- The white, visible wheel of a ball-shaped robot: it joins a gear, a soft tread, a decorative ring and a cap.
- Datum: the robot's centre; z runs out along the wheel axis.
- Gear: hub 12 mm across; rim 46.8 mm across, up to z = 33.3. Three posts for 2 mm screws and a 1.9 mm dowel stand on a 13 mm radius; the posts end at z = 36.
- Tread: from z = 20 to 26, 90 mm across outside, up to 4 mm thick.
- A fixed plate, 77.6 mm across, lies inside the wheel at z = 22 to 24.
- Ring: 70 mm outside diameter, foot at z = 33.6, lit from behind by fixed lamps at about 30 mm radius.
- Cap: four hooks, 6 mm wide, outer face at 28.4 mm radius, catching at z = 31.8.
- Stay within 51 mm of the centre, so that the robot rolls off its side.
- Loads: 350 N at the tread in a fall, 0.06 N m of drive.
- 60,000 a year.

All of these neighbours sit at different depths, so the wheel is a stepped dish that one ABS moulding can form without slides. Its middle lies on the gear's posts at z = 36, centred by a 12.2 mm bore on the hub. Outside the gear's rim it drops to a web at z = 31.8 to 33.6, which carries the ring's foot and gives the cap's hooks their edge. Both floors are 1.8 mm thick.

Four windows in the web, each 58 degrees long and 5 mm wide, let the fixed lamps light the ring. Four slots between them take the hooks.

The rim's bore is 79.4 mm, which leaves 0.9 mm round the plate. Over it lies the tread's seat at 41.2 mm radius, with 20 keys 0.4 mm high so that drive doesn't rest on the bond alone. Outside the tread a shoulder curves in to the ring and stays within about 50 mm of the centre.

The model, in CadQuery:

```python
"""Wheel body."""

import math
import cadquery as cq

DRAFT = 0.6
CLEAR = 2.3
HUB_D = 12
GEAR_SCREW_R = 13
TREAD_Z = 20
TREAD_W = 6
DOME = ((42.3, TREAD_Z + TREAD_W), (39.6, 30.6))  # the wheel's shoulder, and a point between that and the ring
RIM_R, SEAT_R, RIDGE, RIDGE_N = 39.7, 41.2, (0.4, 4), 20  # bore of the rim; seat of the tread, height and angle of its keys
RING_OUT = (35, 34.9)
RING_PLAY = 0.2
WEB_Z = (31.8, 33.6)
DISH_Z = (36, 37.8)
HOOK_R = (27.5, 28.4)
HOOK_W = 6


def polar(r, degrees):
    return r * math.cos(math.radians(degrees)), r * math.sin(math.radians(degrees))


def lean(height, draft=DRAFT):
    return height * math.tan(math.radians(draft))


def sector(plane, radii, middle, half):
    """A ring's sector, half degrees to each side of middle."""
    inner, outer = radii
    return (
        plane.moveTo(*polar(inner, middle - half))
        .lineTo(*polar(outer, middle - half))
        .threePointArc(polar(outer, middle), polar(outer, middle + half))
        .lineTo(*polar(inner, middle + half))
        .threePointArc(polar(inner, middle), polar(inner, middle - half))
        .close()
    )


GEAR_SCREWS = [polar(GEAR_SCREW_R, 120 * k + 90) for k in range(3)]
GEAR_DOWEL = polar(GEAR_SCREW_R, -90)
SEAT = [(SEAT_R - lean(TREAD_W), TREAD_Z), (SEAT_R, TREAD_Z + TREAD_W)]


def add_tread_keys(body):
    height, angle = RIDGE
    key = (
        cq.Workplane("XZ")
        .polyline([*[(r - 0.5, z) for r, z in SEAT], *[(r + height, z) for r, z in SEAT[::-1]]])
        .close()
        .revolve(angle, (0, 0, 0), (0, 1, 0))
    )
    for k in range(RIDGE_N):
        body = body.union(key.rotate((0, 0, 0), (0, 0, 1), 360 / RIDGE_N * k))
    return body


def make_wheel_body():
    shoulder, crest = DOME
    (low, high), (dish_low, dish_high), bore = WEB_Z, DISH_Z, HUB_D / 2 + 0.1
    wheel = (
        cq.Workplane("XZ")
        .moveTo(RIM_R + 0.1, TREAD_Z)
        .polyline([*SEAT, shoulder], includeCurrent=True)
        .threePointArc(crest, (RING_OUT[0] + 0.6, RING_OUT[1] - 0.4))
        .polyline(
            [
                (RING_OUT[0] + RING_PLAY, RING_OUT[1] - 0.4),
                (RING_OUT[0] + RING_PLAY, high),
                (26, high),
                (25.9, 35),
                (19.4, dish_high),
                (bore, dish_high),
                (bore, dish_low + 0.4),
                (bore + 0.4, dish_low),
                (19, dish_low),
                (24.2, 33.8),
                (24.3, low),
                (35.6, low),
            ],
            includeCurrent=True,
        )
        .threePointArc((38.3, 29), (RIM_R, shoulder[1] + 0.4))
        .close()
        .revolve(360, (0, 0, 0), (0, 1, 0))
    )
    wheel = add_tread_keys(wheel)

    web = cq.Workplane("XY", origin=(0, 0, low))
    # slots for the cap's hooks
    wheel = wheel.cut(web.polarArray(HOOK_R[1] - 0.9, 0, 360, 4).rect(2, HOOK_W + 0.3).extrude(high - low))
    for k in range(4):  # light reaches the ring through these
        wheel = wheel.cut(sector(web, (27.5, 32.5), 45 + 90 * k, 29).extrude(high - low))

    dish = cq.Workplane("XY", origin=(0, 0, dish_low))
    wheel = wheel.cut(dish.pushPoints(GEAR_SCREWS).circle(CLEAR / 2).extrude(3))
    wheel = wheel.cut(dish.pushPoints([GEAR_DOWEL]).circle(2.2 / 2).extrude(3))
    return wheel


result = make_wheel_body()
```
